Design the upright for the welded steel frame inside a cart's cabinet. Each frame has four, so 800 a year.

Measure from the lower end. The upright stands between two flat steel bars, 593 mm apart, and is welded to both. Rails of 25 mm square tube are welded to its sides: two across the cart, centred at 119.5 and 379.5 mm, and one along it at 303 mm. The face that looks out of the cabinet takes a sheet panel, held by M4 screws at 58, 263 and 533 mm on the centre line. Nobody can reach behind that face with a spanner.

Each upright carries about 200 N lengthwise, and a quarter of a 200 N push on the cabinet's top. Dry indoor use.

The loads are small. A 50 N share of the push, over the longest free length of 303 mm, bends the post with about 50 × 303 / 2 = 7.6 N m. A 25 mm square tube with a 2 mm wall has a section modulus of about 1,230 mm³ with its rounded corners, so the stress is about 6 MPa. What sets the section is the 25 mm rails, whose faces should meet it flush, and a wall that is easy to weld.

S235 tube is sawn square to 593 mm. Two millimetres hold fewer than three turns of an M4 thread, so the screws get blind rivet nuts, set from outside. Their 6 mm holes are drilled through the outer wall only. All three lie on one face, so one jig and one clamping do for every post, front or rear.

The model, in OpenSCAD:

```openscad
// Post.

$fn = 96;

DECK_TOP = 778;
BASE_BOTTOM = 146;
BASE_PLATE_T = 15;
TUBE = 25;
TUBE_WALL = 2;
BAR_T = 6;
DECK_T = 12;
RIVET_HOLE = 6;
FRAME_BOTTOM = BASE_BOTTOM + BASE_PLATE_T;
FRAME_TOP = DECK_TOP - DECK_T;
PANEL_SCREW_ZS = [225, 430, 700];

POST_LENGTH = FRAME_TOP - FRAME_BOTTOM - 2 * BAR_T;

module rounded_square(size, r) {
    offset(r = r)
        square(size - 2 * r, center = true);
}

// Along z from 0
module square_tube(length) {
    linear_extrude(height = length)
        difference() {
            rounded_square(TUBE, 3);
            rounded_square(TUBE - 2 * TUBE_WALL, 3 - TUBE_WALL);
        }
}

module rivet_holes(heights) {
    for (z = heights)
        translate([0, -TUBE / 2 - 1, z])
            rotate([-90, 0, 0])
                cylinder(d = RIVET_HOLE, h = TUBE_WALL + 2);
}

module post() {
    difference() {
        square_tube(POST_LENGTH);
        rivet_holes([for (z = PANEL_SCREW_ZS) z - FRAME_BOTTOM - BAR_T]);
    }
}

post();
```
